A studio dolly drags its supply cable along the floor. Please design the outrigger that keeps this cable away from the wheels.

It lies on the flat top of the deck. Measured sideways from the column's axis, the deck has two M5 threads at 114 and 152, in line, and ends at 169. The wheel sets reach out to 217. The cable's clip is to be held by an M5 screw at 312. Nothing may reach beyond 430.

The cable's own pull is small, but crew lean on things: allow 300 N downward at the outer end. It is used indoors and handled often. We need twelve a year, one for each dolly.

This is a straight cantilever with three holes, so square bar, sawn to length, domed at its outer end and with its other edges broken, is enough. It needs no bending or welding, and its flat underside sits on the deck without a bracket.

The bar is 12 × 12 and 262 long, from 98 to 360 mm off the column's axis. It ends 48 mm beyond the clip. With 300 N at the tip, the bending moment at the deck's edge is 300 × 191 = 57,300 N·mm. Divided by 285 mm³, with the edges broken, this is 201 MPa. Ordinary 6061-T6 yields near 275 MPa and would leave little margin. 7075-T6 yields near 500 MPa, so I use that and keep the bar slim.

Two 5.5 mm holes take the deck screws, and one M5 thread through the bar takes the clip.

The bar stands out 143 mm past the wheel sets, where a plain sawn end would cut hands and legs. Rounding only the end's four edges to 3 mm would still leave a sharp line at each corner. So the outer end is turned to a dome of 8.4 mm radius, in a four-jaw chuck. This takes the corners off from 5.9 mm behind the tip, and the dome meets the bar's flats at about 135°, no sharper than a chamfer. All other edges, the holes' too, are broken by 0.5 mm.

The model, in CadQuery:

```python
"""Cable rod."""

import cadquery as cq

ROD_W = 12
ROD_X0 = 98
ROD_X1 = 360
ROD_SCREW_XS = (114, 152)
ROD_TIE_X = 312
ROD_BREAK = 0.5
ROD_DOME_R = 8.4  # just clears the bar's broken long edges
ROD_DOME_L = 8  # from the dome's centre to the tip, which keeps a small flat
CLEARANCE = {3: 3.4, 4: 4.5, 5: 5.5, 6: 6.6, 8: 8.4, 12: 13.5}


def make_cable_rod():
    """Holds the trailing cable clear of the wheels. x = 0 is its inner end."""
    rod = (
        cq.Workplane("XY")
        .box(ROD_X1 - ROD_X0, ROD_W, ROD_W, centered=(False, True, False))
        .edges()
        .chamfer(ROD_BREAK)
        .faces(">Z")
        .workplane(origin=(0, 0, ROD_W))
        .pushPoints([(x - ROD_X0, 0) for x in ROD_SCREW_XS])
        .hole(CLEARANCE[5])
        .pushPoints([(ROD_TIE_X - ROD_X0, 0)])
        .hole(5)
        .edges("%CIRCLE")
        .chamfer(ROD_BREAK)
    )
    turned_off = (  # leaves the outer end domed
        cq.Workplane("XY")
        .box(ROD_W, 2 * ROD_W, 2 * ROD_W, centered=(False, True, True))
        .cut(cq.Workplane("XY").sphere(ROD_DOME_R))
        .translate((ROD_X1 - ROD_X0 - ROD_DOME_L, 0, ROD_W / 2))
    )
    return rod.cut(turned_off)


result = make_cable_rod()
```
